Two crosspieces carry a suction frame for cartons from its middle. Each lies on two parallel long rails, 80 mm wide, whose centre lines are 105 mm to either side of the frame's middle, and should not stick out past them.

A plate on top hangs each crosspiece by four M8 screws, at ±20 mm across it and ±55 mm along it. Angle brackets at 85 and 125 mm from the middle hold it to the rails, with M8 screws entering its side 20 mm above them. The load is 0.53 kN on each. Fitters rearrange the frame for new cartons, so the joints must be movable. That makes 400 pieces a year.

Movable joints call for slots, not drilled holes. Slotted 40 × 80 mm profile in 6063-T6, laid flat, has two slots on top 40 mm apart, just where the plate's screws come. The slot in its side is at mid-height, 20 mm up, where the brackets need it. Every screw goes into a slot nut, so the rail is sawn to length and needs no other work.

The length is 2 × (105 + 40) = 290 mm, flush with the outer sides of the long rails.

Strength is no issue. A quarter of a kilonewton at each end, with 50 mm between the plate's screws and the long rail's centre line, bends the profile with 13 N m. Anodising keeps the rail clean in use.

CAD program (CadQuery, mm):

```python
"""Cross rail, drawn on end: length along z, width along x, height along y. The origin is the rail's middle, 20 mm above the long rails."""

import cadquery as cq

CELL, SLOT, SLOT_LIP, CORE = 40, 8.2, 4.5, 6.8  # 40-series profile with 8 mm slots
RAIL_Y = 105  # from the middle
FRAME_W = 2 * (RAIL_Y + CELL)


def rail(cells, length):
    """Slotted profile, 40 high and one or two cells wide."""
    half, cores = CELL / 2, [(k - (cells - 1) / 2) * CELL for k in range(cells)]
    end = cq.Workplane("XY", origin=(0, 0, -length / 2))
    bar = cq.Workplane("XY").box(cells * CELL, CELL, length).edges("|Z").fillet(3)

    groove = [(SLOT / 2, 1), (SLOT / 2, -SLOT_LIP), (10, -SLOT_LIP), (10, -7.5), (5.2, -12.3)]
    slot = end.polyline([(-x, y) for x, y in groove] + groove[::-1]).close().extrude(length)
    places = [(x, s * half, 90 - 90 * s) for x in cores for s in (-1, 1)]
    places += [(s * cells * half, 0, -90 * s) for s in (-1, 1)]
    for x, y, angle in places:
        bar = bar.cut(slot.rotate((0, 0, 0), (0, 0, 1), angle).translate((x, y, 0)))

    bar = bar.cut(end.pushPoints([(x, 0) for x in cores]).circle(CORE / 2).extrude(length))
    bar = bar.cut(
        cq.Workplane("XY")
        .rarray(cells * CELL - 10, CELL - 10, 2, 2)
        .box(5, 5, length)
        .edges("|Z")
        .fillet(1)
    )
    if cells > 1:
        void = [(7.5, -17.5), (7.5, -10), (12.3, -5.2), (12.3, 5.2), (7.5, 10), (7.5, 17.5)]
        bar = bar.cut(end.polyline(void + [(-x, -y) for x, y in void]).close().extrude(length))
    return bar


cells = 2
length = FRAME_W

result = rail(cells, length)
```
